- Carries a 1 kg electronics box across the open bilge of a survey boat's bow. Datum: the box's centre, x to starboard, y forward, z 0 at the tray's underside; mm.
- Box: 156 x 116 footprint. Its feet take four M4 screws at (±85, -42) and (±85, 12). Only the box's upper side can be reached in the boat.
- Supports: two bars with M4 threads at (±133, 0) and (±159, -86). Between them is nothing to rest on.
- Room: x ±176 at y -105, narrowing evenly to ±135 at y 25, and faster from there to ±115 at y 57. Along the front edge to x ±80, and along the back edge to x ±150, 11 is free below; farther out the hull's ledges lie 10 below.
- Slamming in waves, damp air, some salt. One a boat, 200 a year.

With supports only at its sides, the tray has to bridge about 270 to 320 mm without sagging or ringing. Flat sheet of 1.5 mm would be too limp, so the front and back edges are folded down, 10.5 mm below the sheet, over 150 and 290 mm. The folds run across the boat, in the direction of the span. The front one ends at x ±75, where the hull comes too close below, and so 58 mm short of the bars' front screws: from the box's feet to the bars the front is flat sheet.

Aluminium 5052 bends well at a 1.5 mm radius and, anodised, stands damp salt air. Laser cutting and two bends need no tooling.

The four box fixings are 5.4 mm holes for self-clinching M4 nuts, since nobody can hold a nut underneath. A window of 140 x 116 mm under the box takes out metal that carries little, since the box itself is stiff there. The slot of 86 x 30 mm on each side lies between the box's screws and the bars, so the load has to go round it. The box's middle is level with the bars' front screws, and nearly all its weight passes through the 45 mm of flat sheet ahead of the slot. In a slam of 10 g that is 49 N a side; over 48 mm, clamped at both ends, it gives 49 x 48 / 2 = 1180 N mm and 70 MPa, where 5052-H32 yields at 160 or more. The sheet gives 0.5 mm then, and 0.05 mm at rest. The outline tapers forward with the hull.

The part in CadQuery (millimetres):

```python
"""Control tray. Bridges the bilge; its two edges are folded down."""

import math
import cadquery as cq

BEARER_PITCH = 90
TRAY_T = 1.5
TRAY_R = 1.5
BOX = (156, 116, 46)
BOX_Y = 988
BOX_MOUNT_X = 85
BOX_MOUNT_Y = (-42, 12)
CONTROL_PLAN = [(172, -100, 6), (132, 24, 20), (104, 52, 6)]  # the tray, from the middle of the box
BOX_BEARER = (146, 945, 17)  # of a bar: x, y from the boat's stern, and the turn toward the bow


def both(half):
    """A whole outline from its starboard corners, stern to bow."""
    return half + [(-x, y, r) for x, y, r in half[::-1] if x]


def fold(y, side, width):
    """A bend and its flange, folded down at the edge y of the tray; side is the way outward."""
    outer = TRAY_R + TRAY_T
    c = math.sqrt(0.5)
    return (
        cq.Workplane("YZ")
        .moveTo(y, TRAY_T)
        .threePointArc((y + side * outer * c, outer * c - TRAY_R), (y + side * outer, -TRAY_R))
        .lineTo(y + side * outer, -TRAY_R - 9)
        .lineTo(y + side * TRAY_R, -TRAY_R - 9)
        .lineTo(y + side * TRAY_R, -TRAY_R)
        .threePointArc((y + side * TRAY_R * c, TRAY_R * c - TRAY_R), (y, 0))
        .close()
        .extrude(width / 2, both=True)
    )


SIDES = (-1, 1)  # port, starboard
TURN = math.radians(BOX_BEARER[2])
BEARER_HOLES = [
    (
        s * (BOX_BEARER[0] - i * BEARER_PITCH / 2 * math.sin(TURN)),
        BOX_BEARER[1] - BOX_Y + i * BEARER_PITCH / 2 * math.cos(TURN),
    )
    for s in SIDES
    for i in (-1, 1)
]
BOX_MOUNTS = [(s * BOX_MOUNT_X, y) for y in BOX_MOUNT_Y for s in SIDES]
CLINCH_HOLE = 5.4  # self-clinching nut M4

tray = cq.Workplane("XY").polyline([(x, y) for x, y, r in both(CONTROL_PLAN)]).close().extrude(TRAY_T)
for x, y, r in CONTROL_PLAN:
    corners = cq.selectors.BoxSelector((-x - 1, y - 1, -1), (x + 1, y + 1, TRAY_T + 1))
    tray = tray.edges("|Z").edges(corners).fillet(r)

window = (
    cq.Workplane("XY")
    .center(0, -16)
    .rect(BOX[0] - 16, BOX[1])
    .extrude(TRAY_T)
    .edges("|Z")
    .fillet(12)
)
slots = (
    cq.Workplane("XY")
    .pushPoints([(s * (BOX[0] + 66) / 2, BOX_BEARER[1] - BOX_Y) for s in SIDES])
    .slot2D(86, 30, 90)
    .extrude(TRAY_T)
)
mounts = cq.Workplane("XY").pushPoints(BOX_MOUNTS).circle(CLINCH_HOLE / 2).extrude(TRAY_T)
screws = cq.Workplane("XY").pushPoints(BEARER_HOLES).circle(2.25).extrude(TRAY_T)
tray = tray.cut(window).cut(slots).cut(mounts).cut(screws)

for side, y, width in ((-1, CONTROL_PLAN[0][1], 290), (1, CONTROL_PLAN[-1][1], 150)):
    tray = tray.union(fold(y, side, width))

result = tray
```
